- Moving clamp of an earth terminal: a screw draws it up and it presses the wire under a fixed copper tongue.
- Datum: the tongue's underside, heights positive upwards; the screw's axis is the centre.
- Tongue 8.8 wide, 2 thick, passing through the clamp in the wire's direction.
- M6 x 20 screw (pitch 1 mm) stands on the tongue, its head's underside at +22. At 4 N m it pulls with 3.3 kN.
- Wire up to 35 mm², 8 mm across; it enters through a hole in the plastic from -8.6 to +0.8, 9 mm wide.
- Plastic pocket 13.8 wide and 13.0 long, with a support at -10.8 under the middle and free depth beside it to -19.2. The pocket stops the clamp turning.
- With the clamp drawn up, no wire may slip in below it.
- Dry indoor cabinet.
- 30,000 a year.

The clamp has to form a closed frame round tongue and wire, or 3.3 kN would open it. I fold it from 2 mm DC01 strip and laser-weld the lap, which wastes less steel than milling a block. It is then case-hardened and zinc plated.

The opening under the tongue is 8.8 mm high and 9.4 mm wide, for an 8 mm wire. One 2 mm layer would hold only two turns of M6 thread, so the roof is doubled and takes four.

Two side walls carry the pull. At their weakest, 9.3 x 2 mm each, the stress is 3300 / 37 = 90 MPa. The floor bends across 9.4 mm and is loaded harder; it needs a test at 4 N m.

An apron 7.4 mm wide hangs from the front of the floor, down to 8.5 mm below its top face. When the cage has risen its full 8.5 mm, the apron covers the entry, so a wire cannot go in underneath.

The model, in OpenSCAD:

```openscad
// Terminal cage, drawn in its lowest position.
// z = 0 is the floor's top face, so the tongue's underside is at z = 8.8; the screw's axis is x = y = 0, and the wire comes from -y.
// TONGUE_Y and CAGE_Y are the heights of these two faces above the product's feet.

$fn = 96;

FIT = 0.3;
EARTH_T = 2;
NOSING = 1;
CAGE_T = 2;
CAGE_R = 1;
CAGE_W = 13.4;
CAGE_L = 12.6;
CAGE_GAP = 0.1;
CAGE_Y = 22.2;
CAGE_TRAVEL = 8.5;
APRON = 8.5;
TONGUE_Y = 31;
CLAMP_D = 6;
APRON_W = CAGE_W - 2 * (CAGE_T + CAGE_R);
APRON_ROOT = CAGE_T + CAGE_R + FIT;
eps = 0.01;  // stays well within CAGE_GAP

function unit(v) = v / norm(v);
function left(u) = [-u[1], u[0]];

// The arc that rounds the right-angled corner p between the directions u and v,
// at the distance d to the left of a middle line of radius r
function bend(p, u, v, r, d) =
    let (s = sign(u[0] * v[1] - u[1] * v[0]), n = left(u), c = p + r * (s * n - u), steps = $fn / 4)
    [for (i = [0 : steps])
        let (a = 90 * i / steps)
        c - s * (r - s * d) * (cos(a) * n - s * sin(a) * u)];

// One side of a strip, at the distance d to the left of its middle line
function side_points(line, r, d) =
    let (last = len(line) - 1)
    concat(
        [line[0] + d * left(unit(line[1] - line[0]))],
        [for (i = [1 : last - 1])
            each bend(line[i], unit(line[i] - line[i - 1]), unit(line[i + 1] - line[i]), r, d)],
        [line[last] + d * left(unit(line[last] - line[last - 1]))]
    );

function reversed(points) = [for (i = [len(points) - 1 : -1 : 0]) points[i]];

// Cuts the two corners of a strip's end, which faces +x at the origin
module nosing(t, z0, z1) {
    rotate([90, 0, 0])
        linear_extrude(t + 2 * eps, center = true)
            difference() {
                translate([-NOSING, z0 - eps])
                    square([NOSING + eps, z1 - z0 + 2 * eps]);
                offset(r = NOSING) offset(delta = -NOSING)
                    translate([-4 * NOSING, z0])
                        square([4 * NOSING, z1 - z0]);
            }
}

// A strip of thickness t, bent along its middle line with the inner radius r, its ends' corners rounded
module strap(line, t, r, z0, z1, ends = [0, -1]) {
    difference() {
        translate([0, 0, z0])
            linear_extrude(z1 - z0)
                polygon(concat(
                    side_points(line, r + t / 2, t / 2),
                    reversed(side_points(line, r + t / 2, -t / 2))
                ));
        for (k = ends) {
            i = k < 0 ? len(line) + k : k;
            out = line[i] - line[i == 0 ? 1 : i - 1];
            translate([line[i][0], line[i][1], 0])
                rotate([0, 0, atan2(out[1], out[0])])
                    nosing(t, z0, z1);
        }
    }
}

// A frame with a doubled roof, which takes four turns of thread; the inner lap bears under the outer one, whose end is welded down
side = (CAGE_W - CAGE_T) / 2;
roof = TONGUE_Y - CAGE_Y + EARTH_T + FIT + CAGE_T / 2;
lap = roof + CAGE_T + CAGE_GAP;
cage_line = [
    [CAGE_W / 2, lap],
    [-side, lap],
    [-side, -CAGE_T / 2],
    [side, -CAGE_T / 2],
    [side, roof],
    [CAGE_T / 2 + 0.6 * CAGE_R - side, roof]
];

front = -CAGE_L / 2;
floor_z = -CAGE_T / 2;

module cage() {
    difference() {
        rotate([90, 0, 0])
            strap(cage_line, CAGE_T, CAGE_R, front, -front);
        translate([0, 0, CAGE_TRAVEL])
            cylinder(d = CLAMP_D, h = lap + CAGE_T - CAGE_TRAVEL);
        translate([-CAGE_W, front - eps, -CAGE_T - eps])
            cube([2 * CAGE_W, APRON_ROOT + eps, CAGE_T + CAGE_R + eps]);
    }
    // An apron, bent down from the floor between two reliefs, shuts the entry under the rising cage
    rotate([90, 0, 90])
        strap(
            [[0, floor_z], [front + CAGE_T / 2, floor_z], [front + CAGE_T / 2, -APRON]],
            CAGE_T, CAGE_R, -APRON_W / 2, APRON_W / 2, ends = [-1]
        );
}

cage();
```
